A guard frame stands over the engine of a forestry crawler. Its lowest member ties the frame's legs together and rests on feet on the deck. One per machine, 20 a year.

Datum: the front face of a 90 mm square column on the machine's middle line, measured forward.

- Arch legs, 35 mm thick, stand on the part at 100 mm, 420 mm to each side.
- Side frame legs of the same size stand at 155 mm.
- The frame's front rails continue from 690 mm, on the same lines.
- Two rear feet, 8 mm high, sit 130 mm to each side under the rear cross run. The front feet are under the front rails, at 825 mm.
- The part must pass in front of the column without touching it.
- 1 kN from a log or branch at any place; mud and rain.

The legs stand on two parallel lines joined behind the engine, so one U-shaped tube does it. A single bent piece saves two corner joints and has no open ends at the rear.

I take S235 tube, 35 × 3 mm, the same diameter as the legs. The worst place is a rear corner, 290 mm outside its foot: 1 kN × 290 mm = 290 Nm, and 290 Nm / 2,225 mm³ = 130 MPa.

The cross run's axis lies 22 mm in front of the column, which leaves a gap of 4.5 mm. With a bend radius of 60 mm, the side runs are straight from 82 mm on. The arch legs' rear edge is at 82.5 mm, so they stand on straight tube and their notched ends fit.

Both side runs end square at 690 mm, where the front rails butt against them. The part is flat, with two equal bends.

The model, in OpenSCAD:

```openscad
// Cage base.
//
// x runs across from the machine's middle line, y forward, z up. The column's front face lies at y = 850, the deck's top at z = 640.

$fn = 96;
eps = 0.01;

DECK_Z = 640;
TUBE_D = 35;
TUBE_WALL = 3;
TUBE_BEND_R = 60;
CAGE_X = 420;
FOOT_T = 8;
RAIL_Z = DECK_Z + FOOT_T + TUBE_D / 2;
ARCH_Y = 950;
RAIL_JOINT_Y = 1540;
SILL_Y = ARCH_Y - TUBE_BEND_R - 18;

// A solid bar along the tube's middle line; its open ends run on by extra.
module bent_bar(d, extra = 0) {
    bend_x = CAGE_X - TUBE_BEND_R;
    bend_y = SILL_Y + TUBE_BEND_R;

    // sill
    translate([0, SILL_Y, 0])
        rotate([0, 90, 0])
            cylinder(d = d, h = 2 * (bend_x + eps), center = true);

    for (m = [0, 1]) mirror([m, 0, 0]) {
        // bend
        translate([bend_x, bend_y, 0])
            rotate([0, 0, -90])
                rotate_extrude(angle = 90)
                    translate([TUBE_BEND_R, 0])
                        circle(d = d);

        // rail
        translate([CAGE_X, bend_y - eps, 0])
            rotate([-90, 0, 0])
                cylinder(d = d, h = RAIL_JOINT_Y - bend_y + eps + extra);
    }
}

module bent_tube(d = TUBE_D, wall = TUBE_WALL) {
    difference() {
        bent_bar(d);
        bent_bar(d - 2 * wall, extra = 1);
    }
}

translate([0, 0, RAIL_Z])
    bent_tube();
```
